Background: two aluminium uprights form the spine of a robot and end inside its head. Their tops need tying together, and a small microphone board stands above them.

Requirements, from the midpoint between the uprights:

- Uprights: 30 × 30 mm, centres at x ±75, each with an M8 thread in its end.
- Microphone board: 22 g, on two posts with M3 studs 6 mm long, at x ±28.
- The board's lead, 3 mm thick, comes up from below at x = −14.
- The tie keeps the tops at their distance when the head is pushed.
- Indoors, hidden. 100 a year.

A strip that lies on both upright ends does this: aluminium 5052, 4 mm thick, laser cut. It is 180 × 30 mm, so it ends flush with the uprights' outer faces and gives nothing for leads to catch on. Its corners are rounded by 3 mm.

Two 9 mm holes take the M8 screws. The posts' M3 studs go into threads tapped in the plate; 4 mm is eight turns, ample for a 22 g board. The last 2 mm of each stud stand out below, where there is free space between the uprights.

A slot 36 × 16 mm in the middle lets the lead through. It spans x ±18, so the lead at −14 rises straight, and it leaves 7 mm of plate on either side to hold the uprights apart.

The model, in FreeCAD:

```python
"""Top plate."""

import FreeCAD as App
import Part
from FreeCAD import Vector

PLATE = 4
CLEAR = {3: 3.4, 4: 4.5, 5: 5.5, 6: 6.6, 8: 9}
COLUMN_X = 75
PROFILE = 30
COLUMN_SIDE = COLUMN_X + PROFILE / 2
MIC_BOLTS = 56


def pair(x):
    return [(x / 2, 0), (-x / 2, 0)]


def circles(d, points):
    return [Part.makeCylinder(d / 2, PLATE, Vector(x, y, 0)) for x, y in points]


TOP_THREADS = {3: pair(MIC_BOLTS)}


def threaded(threads):
    holes = []
    for d, points in threads.items():
        holes += circles(d, points)
    return holes


def slot(length, width):
    r = width / 2
    x = length / 2 - r
    edges = [
        Part.LineSegment(Vector(-x, -r, 0), Vector(x, -r, 0)).toShape(),
        Part.Arc(Vector(x, -r, 0), Vector(x + r, 0, 0), Vector(x, r, 0)).toShape(),
        Part.LineSegment(Vector(x, r, 0), Vector(-x, r, 0)).toShape(),
        Part.Arc(Vector(-x, r, 0), Vector(-x - r, 0, 0), Vector(-x, -r, 0)).toShape(),
    ]
    return Part.Face(Part.Wire(edges)).extrude(Vector(0, 0, PLATE))


plate = Part.makeBox(2 * COLUMN_SIDE, PROFILE, PLATE, Vector(-COLUMN_SIDE, -PROFILE / 2, 0))
plate = plate.makeFillet(3, [e for e in plate.Edges if e.BoundBox.ZLength > PLATE / 2])
plate = plate.cut(circles(CLEAR[8], pair(2 * COLUMN_X)))
plate = plate.cut(slot(36, 16))
plate = plate.cut(threaded(TOP_THREADS))

result = plate
Part.show(result)
```
